Design the piece that closes a floor robot's floating front bumper from below, keeps it from lifting off, and limits its stroke.

Datum: robot centre on the floor, x forward, mm.
- Bumper above: its wall ends at height 26.1, outer radius 173.4 about (1, 0), and runs back to x = -5. Six bosses end at 26.1, at radius 164.4 and ±15, ±55 and ±84 degrees, with pilots for 2.9 thread-forming screws.
- Chassis flange: heights 26.3 to 28.3. The tub inside it has a radius of 156. Along the bumper its outer edge has a radius of 168 about (-4, 0), with notches for the six bosses, which meet the notches' rear ends in a knock.
- Each side of the flange has a window from x = -6 to +2. Its inner edge is a ramp between 2 mm corner arcs centred at (0, 162.65) and (-3, 160.15).
- Motion: 4 back, 2.5 to each side.
- Load: 20 N of steady push, possibly all on one side; knocks at 0.3 m/s.
- Stay above height 20.
- 50,000 a year.

The strip has to reach under the flange and still miss the tub. An inner radius of 160.5 leaves 1.5 mm to the tub at the front when the bumper is fully back. With a full sway as well, about 0.3 mm or more is left on the diagonal, wherever the stroke ends. The top face at 26.1 runs 0.2 mm under the flange, so the bumper can't lift.

Two pegs at (0, ±162.8) stand in the windows. A window is 8 mm long and the stroke is 4, so the pegs are 4 mm thick. They rise to 28.8, through the whole flange. With 20 N on one peg, 1.2 mm above its root, the bending stress is 24/6.3 = 4 MPa. Knocks are to be tested.

I mould it in ABS in one shot, pegs included. The plate is 2.7 mm thick, and a lip along the outer edge makes it 3.6 mm deep there, which stiffens the long arc. Six 3.2 mm holes take the screws from below.

The model, in CadQuery:

```python
"""Bumper strip."""

from math import cos, radians, sin, tan
import cadquery as cq

DRAFT = 1
CLEAR = 3.2
FOOT_R = 173.5
PEG_R = 164.4
BUMPER_END = -5
BUMPER_X = 1
STRIP_Z = 22.5
STRIP_SEAT = 23.4
STRIP_TOP = 26.1
STRIP_R = 160.5
BUMPER_BOSSES = [15, 55, 84, -15, -55, -84]
GUIDE_PEG = (0, 162.8)
GUIDE_D = 4
FLANGE_TOP = 28.3


def polar(r, angle, about=(0, 0)):
    return about[0] + r * cos(radians(angle)), about[1] + r * sin(radians(angle))


def pair(x, y):
    return [(x, y), (x, -y)]


# the arc, with its lower outer edge rounded
strip = (
    cq.Workplane("XZ", origin=(BUMPER_X, 0, 0))
    .polyline([
        (STRIP_R, STRIP_TOP),
        (FOOT_R, STRIP_TOP),
        (FOOT_R - 0.2, STRIP_Z),
        (FOOT_R - 2, STRIP_Z),
        (FOOT_R - 2.2, STRIP_SEAT),
        (STRIP_R, STRIP_SEAT),
    ])
    .close()
    .revolve(200, (0, 0, 0), (0, 1, 0))
    .rotate((BUMPER_X, 0, 0), (BUMPER_X, 0, 1), -100)
    .edges(cq.selectors.RadiusNthSelector(-2))
    .fillet(0.8)
)

# the ends are cut off with draft
top, bottom = STRIP_TOP + 1, STRIP_Z - 1
strip = strip.intersect(
    cq.Workplane("XZ")
    .polyline([
        (BUMPER_END, top),
        (200, top),
        (200, bottom),
        (BUMPER_END + (top - bottom) * tan(radians(DRAFT)), bottom),
    ])
    .close()
    .extrude(200, both=True)
)

# they lie in the chassis' windows
strip = strip.union(
    cq.Workplane("XY", origin=(0, 0, STRIP_TOP))
    .pushPoints(pair(*GUIDE_PEG))
    .circle(GUIDE_D / 2)
    .extrude(FLANGE_TOP + 0.5 - STRIP_TOP)
)

strip = strip.cut(
    cq.Workplane("XY", origin=(0, 0, STRIP_Z))
    .pushPoints([polar(PEG_R, a, (BUMPER_X, 0)) for a in BUMPER_BOSSES])
    .circle(CLEAR / 2)
    .extrude(STRIP_TOP - STRIP_Z)
)

result = strip
```
